- Last stop of a linear slide if the drive cuts out: it must absorb 7.3 J at 500 mm/s.
- Sits on the slider's front in a well 37 across and 8 deep. In the well's floor is a recess 26 across and 5 deep, with a groove 27.4 across from 2 to 4 mm down.
- A turning screw, 16 mm across, runs through the middle.
- Strikes the end of a fixed bearing boss, a flat ring from 27 to 31.9 mm across. First touch must come with the boss 6 mm from the slider's face; at zero, metal meets metal: the ring itself would enter the well, but two bars cast on top of the boss, flush with its end, strike the slider's face.
- The casting behind the boss stands about 5 kN.
- Fitted to the slider by hand.
- 3,000 a year.

Energy per volume decides the size. A ring that only filled the 6 mm gap would hold 2.4 cm³ and take 3 J/cm³. Standing on the well's floor, the ring is 14 mm long and holds 5.6 cm³, so it takes 1.3.

It is moulded in thermoplastic urethane of Shore 90 A. I estimate a peak of about 4 kN, to be tested. If force rises evenly, 7.3 J then takes 3.7 mm, short of the 6 mm at which metal meets.

An outside of 32 mm leaves 2.5 mm all round to bulge in the well. The bore is 19 mm at its narrowest, clear of the screw. A 4 mm spigot enters the recess, and its bead, 27 mm across, snaps into the groove, so it needs no screws or glue.

The model, in FreeCAD:

```python
"""Front bumper. Z = 0 is the well's floor, 8 mm below the slider's face; the spigot points to -Z, into the slider."""

import FreeCAD as App
import Part
from FreeCAD import Vector

RECESS_D = 26
BUMPER_T = 6
BUMPER_BORE = 19
BUMPER_IN = 4
FRONT_BUMPER_D = 32
FRONT_BUMPER_BORE = 21
WELL_DEPTH = 8
BEAD = 0.5
GROOVE_W = 2


def turned(*corners):
    """A solid of revolution about Z from its corners (radius, z)."""
    points = [Vector(r, 0, z) for r, z in corners]
    section = Part.Face(Part.makePolygon(points + points[:1]))
    return section.revolve(Vector(0, 0, 0), Vector(0, 0, 1), 360)


outside = FRONT_BUMPER_D
inside = FRONT_BUMPER_BORE
length = WELL_DEPTH + BUMPER_T

r, spigot, bore, catch = outside / 2, RECESS_D / 2, inside / 2, GROOVE_W - BUMPER_IN
bumper = turned((BUMPER_BORE / 2, -BUMPER_IN), (spigot - 0.4, -BUMPER_IN), (spigot + BEAD, catch - BEAD), (spigot, catch), (spigot, 0),
                (r, 0), (r, 1.5), (r - 0.5, length), (bore + 1, length), (bore, 0))
bumper = bumper.makeFillet(1, [e for e in bumper.Edges if abs(e.CenterOfMass.z - length) < 0.01])

result = bumper
Part.show(result)
```
